A robot's lift is balanced by a weight that runs on its own guide. This part joins guide block, belt and weight.

Datum: the centre of the guide block's mounting face; y across, z up, depth away from the block.

- Guide block: 32 mm wide, four M3 threads 4 mm deep on a 25 × 25 mm square.
- Belt: 50 mm wide, 5 mm HTD pitch, teeth toward the block, tooth lands at depth 9.6 mm. Its two ends meet at z = 0 and must both be held.
- A clamp plate over the belt: four M3 screws on 58 (y) × 28 mm.
- The weight: four M5 screws on 78 (y) × 40 mm.
- A through M3 thread for greasing at y = 39, z = 0.
- Beyond y = −20 a fixed plug reaches depth 0.1 mm; pass it by 3 mm.
- Load: 7.7 kg, accelerated at 3 m/s².
- Quantity: 150 a year.

The belt's position fixes the thickness: a plate 9.6 mm thick puts its rear face on the tooth lands. It measures 90 × 60 mm, enough for the M5 pattern with 6 mm to the side edges.

Thirteen grooves, 2.2 mm deep at 5 mm pitch, hold both belt ends. The outer two run out over the edges, so no tooth has to stand on a land. Those two lack the wall that the belt pulls against, so five whole teeth hold each end. The load is 7.7 × (9.8 + 3) = 99 N, or about 20 N a tooth over five teeth, besides the belt's tension.

The block's screws sit in counterbores that leave 4.4 mm under the heads. The heads then end just below the groove floors, clear of the belt.

On the plug's side the front is cut back 4 mm from y = −20 outward, which gives 3.9 mm of clearance. Only 5.6 mm remains there for M5 and M3 threads, which is one reason for steel; its mass also counts toward the balance. It is milled and zinc plated.

The model, in CadQuery:

```python
"""Hanger. The brief's datum lies at x = -118, y = 0, z = 0; depth runs toward -x."""

from math import pi
import cadquery as cq

CLEAR = {2: 2.4, 2.5: 2.9, 3: 3.4, 4: 4.5, 5: 5.5, 6: 6.6}
COUNTERBORE = {2: 4.3, 2.5: 5.3, 3: 6, 4: 8, 5: 9.5, 6: 11}
HTD5 = (5, 0.57, 3.2, 2.2, 1.7, 0.5)
WEB_X = -94
PAD_T = 8
LIFT_TEETH = 48
LIFT_BELT_W = 50
PULLEY_X = -90
WEIGHT_BLOCK = (32, 16, 58)
WEIGHT_BLOCK_HOLES = (25, 25)
HANGER = (90, 60)
HANGER_HOLES = (78, 40)
HANGER_RELIEF = (-20, 4)  # from this y outward, and so deep: the hanger passes the fixed plug with 3.9 to spare
BELT_CLAMP_HOLES = (58, 28)
BLOCK_SEAT = 4.4
WEIGHT_NIPPLE = (39, 0)


def tip_r(teeth, belt):
    return teeth * belt[0] / (2 * pi) - belt[1]


LIFT_R = tip_r(LIFT_TEETH, HTD5)
BELT_BACK = PULLEY_X - LIFT_R

front = WEB_X - PAD_T - WEIGHT_BLOCK[1]
thickness = front - BELT_BACK

# sketches in y, z
front_face = cq.Workplane("YZ", origin=(front, 0, 0))
back_face = cq.Workplane(cq.Plane(origin=(BELT_BACK, 0, 0), xDir=(0, 1, 0), normal=(-1, 0, 0)))

hanger = (
    cq.Workplane("YZ", origin=(BELT_BACK, 0, 0))
    .rect(*HANGER)
    .extrude(thickness)
    .edges("|X")
    .fillet(3)
)

hanger = (
    hanger.copyWorkplane(front_face)
    .moveTo((HANGER_RELIEF[0] - HANGER[0]) / 2, 0)
    .rect(HANGER[0] + HANGER_RELIEF[0], 2 * HANGER[1])
    .cutBlind(-HANGER_RELIEF[1])
)

# Grooves for the lift belt's teeth
hanger = (
    hanger.copyWorkplane(back_face)
    .rarray(1, HTD5[0], 1, 13)  # both ends of the belt meet here; the outer grooves run out over the edges
    .slot2D(LIFT_BELT_W + HTD5[2], HTD5[2])
    .cutBlind(-HTD5[3])
)

hanger = (
    hanger.copyWorkplane(back_face)
    .rarray(*WEIGHT_BLOCK_HOLES, 2, 2)
    .cboreHole(CLEAR[3], COUNTERBORE[3], thickness - BLOCK_SEAT)
)

hanger = (
    hanger.copyWorkplane(front_face)
    .rarray(*HANGER_HOLES, 2, 2)
    .hole(5)
    .copyWorkplane(front_face)
    .rarray(*BELT_CLAMP_HOLES, 2, 2)
    .hole(3)
    .copyWorkplane(front_face)
    .pushPoints([WEIGHT_NIPPLE])
    .hole(3)  # the nipple behind, the grease line's elbow in front
)

result = hanger
```
